An intermediate gear passes the drive to the upper roller of a vessel rotator.

- Datum: its own fixed pin.
- On one side, 92 mm away, an 18-tooth gear drives it. Opposite, 128 mm away, it drives a 36-tooth gear. Both are module 4, 20°, 35 mm wide.
- It turns on a bronze bush, 25 x 32 x 35, that is pressed into it; the bush is 32.05 mm outside.
- Two fixed bronze washers leave it 36.1 mm of room along the pin.
- Peak load 9 kN on each mesh, in either direction, at about 2 rpm; 18 kN if the lower roller slips.
- Greased, in a closed case.
- 60 a year.

Centre distances of 92 and 128 mm leave only 28 teeth of module 4. What remains is to make them strong enough, because each tooth is bent one way by its driver and the other way by the gear it drives.

At 35 mm of face and a form factor of 0.35, 9 kN give 9,000 / (35 x 4 x 0.35) = 184 MPa at the root, and a slip 367. Case-hardened 16MnCr5 bears that in both directions, and its hard flanks suit slow running, where the grease film is thin. The blank is turned, hobbed and hardened, then the bore is ground.

The face is as wide as its mates' and leaves 1.1 mm of end play. The 32 mm bore holds the bush with 0.05 mm of press; 0.6 mm lead-ins at both ends let it go in from either side. With the meshes opposite each other their forces add to 18 kN, or 21 MPa on the bush, and twice that in a slip.

The part in CadQuery (millimetres):

```python
"""Roller idler."""

import math
import cadquery as cq

LEAD_IN = 0.6


def polar(r, angle, centre=(0, 0)):
    return (centre[0] + r * math.cos(math.radians(angle)), centre[1] + r * math.sin(math.radians(angle)))


BACKLASH = 0.06  # of the module
ROLLER_IDLER = (4, 28)
ROLLER_FACE = 35
SMALL_BUSH = (25, 32, ROLLER_FACE)


def gear_outline(module, teeth):
    """Involute teeth, 20 degrees, with the root that a hob (ISO 53) leaves; a tooth lies on +x."""
    pitch, alpha, step = module * teeth / 2, math.radians(20), 360 / teeth
    tip, corner, half = pitch + module, 0.3 * module, module * (math.pi / 2 - BACKLASH) / 2
    deep = 1.25 * module - corner
    aside = module * math.pi / 2 - half - deep * math.tan(alpha) - corner / math.cos(alpha)

    def flank(r):
        roll = math.acos(pitch * math.cos(alpha) / r)
        return r, math.degrees(half / pitch + math.tan(alpha) - alpha - math.tan(roll) + roll)

    def root(slope):
        x, y = pitch - deep - corner * math.sin(slope), deep / math.tan(slope) + corner * math.cos(slope)
        return math.hypot(x, y), step / 2 - math.degrees(math.atan2(y, x) - (deep / math.tan(slope) - aside) / pitch)

    foot = [root(math.radians(a)) for a in (90, 55, 36, 26, 20)]
    side = [foot[-1]] + [flank(foot[-1][0] + (tip - foot[-1][0]) * f) for f in (0.12, 0.35, 0.65, 1)]
    bottom, foot_angle = foot[0]
    tip_angle = side[-1][1]

    outline = cq.Workplane("XY").moveTo(*polar(bottom, -foot_angle))
    for k in range(teeth):
        mid = k * step
        outline = (
            outline
            .spline([polar(r, mid - a) for r, a in foot[1:]], includeCurrent=True)
            .spline([polar(r, mid - a) for r, a in side[1:]], includeCurrent=True)
            .threePointArc(polar(tip, mid), polar(tip, mid + tip_angle))
            .spline([polar(r, mid + a) for r, a in side[-2::-1]], includeCurrent=True)
            .spline([polar(r, mid + a) for r, a in foot[-2::-1]], includeCurrent=True)
            .threePointArc(polar(bottom, mid + step / 2), polar(bottom, mid + step - foot_angle))
        )
    return outline.close()


gear = ROLLER_IDLER
face = ROLLER_FACE
bore = SMALL_BUSH[1]

result = (
    gear_outline(*gear)
    .extrude(face)
    .faces(">Z")
    .workplane(origin=(0, 0, face))
    .hole(bore)
    .edges("%CIRCLE")
    .edges(cq.selectors.RadiusNthSelector(0))
    .chamfer(LEAD_IN)
)
```
